A guide slot runs along the tube of a press cylinder. This cover shuts it against dust and splash (IP54) and lets the tube breathe. Take the slot's centre as datum, with x along the tube, positive forward.

- Slot: 264 x 12 mm.
- Seat: a flat 26.5 mm wide along the slot, cut into the tube's side over a length of 289 mm, with round ends.
- Seal: 1.5 mm sponge in a bed 283 x 23 mm and 1 mm deep, to be squeezed flush with the flat.
- Tapped holes in the tube: ten M3, in five pairs at x = 0, ±64 and ±128, 19 mm apart across the slot.
- Two M8 x 1 breathers at x = ±96. The rear hole also admits a grease needle.
- Room: 6 mm above the flat, with no screw heads standing up.
- No load but the sponge.
- 200 a year.

With only a sponge to press down, stiffness between screws and enough thread for the breathers set the thickness. 4 mm of S235 gives an M8 x 1 breather four turns. It also takes the countersinks for M3 heads, about 1.7 mm deep, with over 2 mm of steel left beneath.

The blank is laser-cut to 288 x 28 mm with round ends, which leaves 0.5 mm at each end of the flat. It bears on the steel beside the sponge bed, so the sponge is always squeezed by the same 0.5 mm however hard the screws are turned.

The ten screw holes are 3.4 mm. They are countersunk and the two breather holes tapped in one jig, so they match the tube's pattern. Both breather holes lie on the centre line, over the open slot, so air and the grease needle pass straight through.

The strip is deburred and oiled. Bare steel needs occasional oil where coolant splashes.

The part in FreeCAD (millimetres):

```python
"""Side strip. Its x runs along the ram and its z outward."""

import FreeCAD as App
import Part
from FreeCAD import Vector

CLEARANCE = {3: 3.4, 4: 4.5, 5: 5.5, 6: 6.6, 8: 9}  # ISO 273 medium
COUNTERSINK = 2.24  # ISO 10642 head, in thread diameters
OVERTRAVEL = 2
STRIP_L, STRIP_W, STRIP_T, STRIP_X = 288, 28, 4, 226
STRIP_SCREW = 3
STRIP_PITCH = 64
STRIP_GAUGE = 19
STRIP_SCREWS = [(k * STRIP_PITCH, side * STRIP_GAUGE / 2) for k in range(-2, 3) for side in (-1, 1)]
BREATHER_THREAD = 8
HOUSING_END_X = 68
REAR_BUMPER_L = 13
BUMPER_SUNK = 3
NUT_FLANGE_T = 12
NUT_X = HOUSING_END_X - BUMPER_SUNK + REAR_BUMPER_L + OVERTRAVEL
CARRIER_X = NUT_X + NUT_FLANGE_T
BLOCK_Z = 38
BLOCK_X = CARRIER_X + BLOCK_Z
PORT_OFFSET = STRIP_X - BLOCK_X  # through the rear breather's hole a grease needle reaches the block at no stroke, and the nut's nipple at 44

r = STRIP_W / 2
x = STRIP_L / 2 - r
outline = Part.Wire([
    Part.LineSegment(Vector(-x, -r, 0), Vector(x, -r, 0)).toShape(),
    Part.Arc(Vector(x, -r, 0), Vector(x + r, 0, 0), Vector(x, r, 0)).toShape(),
    Part.LineSegment(Vector(x, r, 0), Vector(-x, r, 0)).toShape(),
    Part.Arc(Vector(-x, r, 0), Vector(-x - r, 0, 0), Vector(-x, -r, 0)).toShape(),
])
strip = Part.Face(outline).extrude(Vector(0, 0, STRIP_T))

head_r = COUNTERSINK * STRIP_SCREW / 2
for px, py in STRIP_SCREWS:
    hole = Part.makeCylinder(CLEARANCE[STRIP_SCREW] / 2, STRIP_T + 2, Vector(px, py, -1))
    # 90 degree countersink: as deep to its tip as its radius
    sink = Part.makeCone(head_r, 0, head_r, Vector(px, py, STRIP_T), Vector(0, 0, -1))
    strip = strip.cut(hole).cut(sink)

for px in (-PORT_OFFSET, PORT_OFFSET):
    strip = strip.cut(Part.makeCylinder(BREATHER_THREAD / 2, STRIP_T + 2, Vector(px, 0, -1)))

result = strip
Part.show(result)
```
